A motor speed controller hangs under a food conveyor in a closed housing. You are designing one side of it together with the half of the floor that adjoins it. Two of these, one turned half round, meet on the housing's middle plane.

Measured from the floor's underside and that middle plane:
- the front frame is a flat plate, 80 mm wide and 121 mm high
- a lid closes top and back, and is 76.8 mm wide between the sides
- the controller is 54 mm wide and 82 mm high, its centre 63 mm up, and reaches 117 mm behind the frame's front face; its cables need at least 20 mm behind it
- the conveyor's returning belt passes 139 mm up

Dripping water and wet wiping must not get in. The load is only the housing's own weight and its cables. 80 a year.

One fold gives both walls: an L of 1.5 mm stainless 304, laser-cut and bent. Splitting the housing on its middle plane means the same blank serves left and right, and neither needs a second bend in a narrow channel.

The floor half is 40 mm wide, so two make the frame's 80 mm. The side is 121 mm high, level with the frame's top and 18 mm under the returning belt. Inside, 77 mm is left between the sides for the lid.

The depth is 142 mm. It leaves more than 20 mm behind the controller for its cables.

The sheet has no holes; its straight edges are welded to frame, lid and the opposite half, so water finds no gap. With hardly any load, 1.5 mm is chosen for easy welding and a wall that does not rattle.

The model, in OpenSCAD:

```openscad
// Controller box. One half, from the middle of its floor: y runs into the conveyor, z up.

$fn = 96;

SKIN = 1.5;
CONTROLLER_BOX = [142, 677, 798];
CONTROLLER_W = 80;

deep = CONTROLLER_BOX[0];
z0 = CONTROLLER_BOX[1];
z1 = CONTROLLER_BOX[2];

function arc(centre, radius, from, to, steps = $fn / 4) =
    [for (k = [0 : steps])
        let (a = from + (to - from) * k / steps)
        centre + radius * [cos(a), sin(a)]];

// A floor of the given width with a flange folded up at its end, on an inside radius of t; leg is its outside length.
module section(width, t, leg) {
    r = 2 * t;
    bend = [width - r, r];
    polygon(concat(
        [[0, 0]],
        arc(bend, r, -90, 0),
        [[width, leg], [width - t, leg]],
        arc(bend, t, 0, -90),
        [[0, t]]
    ));
}

rotate([90, 0, 0])
    linear_extrude(height = deep, center = true)
        section(CONTROLLER_W / 2, SKIN, z1 - z0);
```
